This body holds the pump, check valve and relief valve of a 620 bar hand tool. The riser's axis is x = y = 0; the underside is z = 0.

- Upright eccentric shaft, x −43: bearings 30 x 7 from z 2.5 and 19 x 6 from z 22; between them a 24 mm roller, 2 mm off centre.
- Gear motor below: four M3 on 36 mm, at 45°.
- Pump barrel from the rear, z 15: lands 10.1 and 9.6 mm, front end x −18; M12 x 1 plug behind.
- Riser from above: M14 x 1, 12 mm spigot down to z 32; 6 mm check ball beneath.
- Relief cartridge from below, y −11.5: M10 x 1, 8.1 mm land, nose z 23.
- Rubber reservoir: grips a 35 mm boss, z 47 to 58.
- Rocker: 3 mm pins, x 7.5, z 3; 4.8 mm spring, x 15.
- Room: x −67 to 24, y ±18.2.
- 2,000 a year.

At 620 bar, with bearings and threads in the same piece, this is a steel part: 42CrMo4, forged and then machined. A plain block would lose a third of its volume round the boss.

The shaft's bore is stepped, widest below, so both bearing seats are cut in one set-up and stay in line. Its 28.5 mm middle clears the roller's 28 mm sweep. A 6 mm hole above lets the shaft be pushed out.

The barrel's port narrows to 8 mm at x −18, which gives the barrel its shoulder. Above it the check ball's seat opens into a 7 mm chamber. One 3.7 mm drilling from the side crosses that chamber and reaches the relief valve; its mouth takes a ball and an M5 screw.

Suction and return ways run down from the boss's top. The suction way leaves 3.2 mm of steel to the 12 mm pressure bore: 62 x 6 / 3.2 = 116 MPa. Sealing bores have 30° lead-ins.

CAD program (CadQuery, mm):

```python
"""Pump body."""

from math import cos, radians, sin, sqrt, tan
import cadquery as cq

FIT = 0.05  # running clearance, off the shaft
SEAT_TIGHT = 0.01
DOWEL_TIGHT = 0.02
LEAD_IN = 30  # where a seal enters a milled bore: the chamfer mill's angle
POINT = 0.3  # length of a drill's point over its diameter
OIL_WAY, PLUG, PLUG_DRILL, PLUG_BALL = 3.7, 5, 4.2, 4  # each drilling is shut by a ball under an M5 set screw
PLUG_TAPPED = PLUG + 1.4
PLUG_DRILLED = PLUG + (PLUG_BALL + sqrt(PLUG_BALL ** 2 - OIL_WAY ** 2)) / 2 - POINT * (PLUG_DRILL - OIL_WAY)  # to the ball's seat
SPIGOT = 12
PUMP_H = 32
PUMP_HALF = 18
PUMP_FRONT = -62
PUMP_REAR = 21.5
BOSS_D = 35
BOSS_TOP = 58
PUMP_SIDE = [(PUMP_FRONT, -11), (-55, -PUMP_HALF), (13, -PUMP_HALF), (PUMP_REAR, -9.5)]
MOTOR_X = -43
MOTOR_PCD = 36
PLUNGER_Z = 15
LOWER_BEARING = (17, 30, 7)
UPPER_BEARING = (7, 19, 6)
SHAFT_Z = 2.5
JOURNAL_AT = 19.5
SHAFT_L = 25.5
CRANK_CASE = [(LOWER_BEARING[1] - SEAT_TIGHT, SHAFT_Z + LOWER_BEARING[2]), (28.5, SHAFT_Z + JOURNAL_AT),
              (UPPER_BEARING[1] + 0.01, SHAFT_Z + SHAFT_L), (15, SHAFT_Z + SHAFT_L + 1)]  # the upper bearing slides into an H7 seat
BALL_SEAT = 4
BALL_CHAMBER = 7
OUTLET_SEAT = 22
RISER_PORT = [(14, 17), (13, 19.5), (SPIGOT, 26.5, 12.9), (BALL_CHAMBER, BOSS_TOP - OUTLET_SEAT), (BALL_SEAT, 38.7)]
BARREL_FRONT = -18
FRONT_BORE = 9.6
REAR_BORE = 10.1
INLET_RECESS, SUCTION_X = (16, 1), 11.2  # an O-ring under the plug's head keeps the reservoir's oil in
INLET_PORT = [(12, 9.6), (11, 13), (REAR_BORE, 24, 10.9), (FRONT_BORE, PUMP_REAR - BARREL_FRONT, REAR_BORE - FIT), (8, 52)]
VALVE_Y = -11.5
VALVE_NOSE = 23
VALVE_LAND = 8.1
VALVE_PORT = [(10, 9), (9, 13.5), (VALVE_LAND, VALVE_NOSE, 8.9), (OIL_WAY, VALVE_NOSE + 5)]
PUMP_WAYS = [((0, PUMP_HALF, VALVE_PORT[3][1]), (0, -1, 0), PUMP_HALF - VALVE_Y + 0.5)]
PIVOT = (7.5, 3)
PIVOT_D = 3
PIVOT_DEPTH = 7.5
TAIL_X = 15
TAIL_POCKET = 5
RETURN_X = 6
PUMP_HOLES = [((SUCTION_X, 0, BOSS_TOP), (0, 0, -1), 4, 38.5),
              ((RETURN_X, VALVE_Y, BOSS_TOP), (0, 0, -1), 5, 38),
              ((MOTOR_X, 0, PUMP_H), (0, 0, -1), 6, 3.5),  # the shaft is pushed out through it
              ((TAIL_X, 0, 0), (0, 0, 1), 5, TAIL_POCKET)]
MOTOR_SCREWS = [(MOTOR_X + MOTOR_PCD / 2 * cos(radians(a)), MOTOR_PCD / 2 * sin(radians(a))) for a in (45, 135, 225, 315)]


def along(at, z_dir):
    return cq.Location(cq.Plane(origin=at, normal=z_dir))


def turned(outline):
    """A solid of revolution about z."""
    closed = outline + [(0, outline[-1][1]), (0, outline[0][1])]
    points = [(d / 2, z) for d, z in dict.fromkeys(closed)]
    return cq.Workplane("XZ").polyline(points).close().revolve(360, (0, 0, 0), (0, 1, 0)).val()


def port(body, at, way, steps):
    """Cuts a hole of flat-bottomed steps, with a lead-in to each sealing bore."""
    floor = 0
    for d, depth, *mouth in steps:
        lead_in = [(mouth[0], floor), (d, floor + (mouth[0] - d) / 2 / tan(radians(LEAD_IN)))] if mouth else [(d, 0)]
        body = body.cut(turned(lead_in + [(d, depth)]).moved(along(at, way)))
        floor = depth
    return body


def drill(body, at, way, d, depth):
    """Cuts a hole that ends in the drill's point."""
    return body.cut(turned([(d, 0), (d, depth), (0, depth + POINT * d)]).moved(along(at, way)))


def oil_ways(body, ways):
    for at, way, depth in ways:
        body = drill(body, at, way, OIL_WAY, depth)
        body = drill(body, at, way, PLUG_DRILL, PLUG_DRILLED)
        body = port(body, at, way, [(PLUG, PLUG_TAPPED)])
    return body


def both_sides(points):
    return points + [(x, -y) for x, y in points[::-1]]


body = (
    cq.Workplane("XY")
    .polyline(both_sides(PUMP_SIDE)).close()
    .pushPoints(MOTOR_SCREWS).circle(3.4 / 2)
    .extrude(PUMP_H)
)
body = body.union(cq.Workplane("XY").circle(BOSS_D / 2).extrude(BOSS_TOP))
body = port(body, (MOTOR_X, 0, 0), (0, 0, 1), CRANK_CASE)
body = port(body, (PUMP_REAR, 0, PLUNGER_Z), (-1, 0, 0), INLET_PORT + [INLET_RECESS])
body = port(body, (0, 0, BOSS_TOP), (0, 0, -1), RISER_PORT)
body = port(body, (0, VALVE_Y, 0), (0, 0, 1), VALVE_PORT)
body = oil_ways(body, PUMP_WAYS)
for hole in PUMP_HOLES:
    body = drill(body, *hole)
for side in (-1, 1):
    body = drill(body, (PIVOT[0], side * PUMP_HALF, PIVOT[1]), (0, -side, 0), PIVOT_D - DOWEL_TIGHT, PIVOT_DEPTH + 1)

result = body
```
